On each side of a restroom robot, a steel skirt has one long opening in front of both wheels, and this cover screens the wheels from shoes, mops and splashes. Taking the floor and the middle of the wheelbase as datum, the opening runs 272 mm to each side and from the skirt's lower edge at 48 mm up to 121 mm, the wheels are 203 mm across with axles at 200 mm to each side, and their faces lie 7 mm behind the skirt's outer face. An ultrasonic sensor looks out at the middle, 88 mm up, and needs a clear window, while another with a 22 mm rim sits in the skirt at 307 mm to one side, 198 mm up; 200 covers a year are needed, the skirt's paint must stay unpierced, and the robot may grow by no more than 10 mm a side.

Two lobes joined by a bridge cover both wheels and leave the sensor free. The lobes come down to 48 mm, level with the skirt. Between them the lower edge rises to 115 mm, so the sensor looks through a gap about 100 mm wide.

I rout it from 6 mm white ABS plate. The material shrugs off water and knocks, needs no paint, and at 200 a year a router program costs far less than a mould of this size.

The cover ends at 286 mm, which gives 14 mm of overlap beside the opening and stays 10 mm clear of the second sensor's rim. Above the opening it rises in arches to about 225 mm. That gives broad flat areas for double-sided foam tape, so the skirt needs no holes. The bridge has only 7 mm of overlap, but it carries little. The outer edge is rounded to 3 mm, so that passing clothes and mops slide off.

The model, in build123d:

```python
"""Wheel cover, drawn lying flat: x runs along the robot from the middle of the wheelbase, y is the height above the floor, and z = 0 is the face taped to the skirt."""

from math import radians, sin, tan
from build123d import *

SKIRT_Z = 48
COVER_T, COVER_X = 6, 286
Z = Vector(0, 0, 1)


def outline(corners):
    """A face through corners (x, y) or (x, y, radius)."""
    points, legs = [Vector(*c[:2]) for c in corners], []
    for k, (corner, p) in enumerate(zip(corners, points)):
        if len(corner) > 2 and corner[2]:
            a, b = (points[k - 1] - p).normalized(), (points[(k + 1) % len(points)] - p).normalized()
            half = radians(a.get_angle(b)) / 2
            legs.append([p + a * (corner[2] / tan(half)), p + (a + b).normalized() * (corner[2] / sin(half) - corner[2]), p + b * (corner[2] / tan(half))])
        else:
            legs.append([p])
    edges = []
    for leg, after in zip(legs, legs[1:] + legs[:1]):
        if len(leg) == 3:
            edges.append(Edge.make_three_point_arc(*leg))
        if (after[0] - leg[-1]).length > 1e-6:
            edges.append(Edge.make_line(leg[-1], after[0]))
    return Face(Wire(edges))


COVER_LOBE = [(40, 115, 6), (62, SKIRT_Z, 42), (COVER_X, SKIRT_Z, 6), (COVER_X, 200, 28), (208, 238, 120), (132, 204, 80), (72, 128, 70)]
COVER_OUTLINE = COVER_LOBE + [(-x, z, r) for x, z, r in COVER_LOBE[::-1]]
COVER_EDGE = 3

with BuildPart() as cover:
    extrude(outline(COVER_OUTLINE), amount=COVER_T, dir=Z)
    fillet(cover.edges().group_by(Axis.Z)[-1], COVER_EDGE)

result = cover.part
```
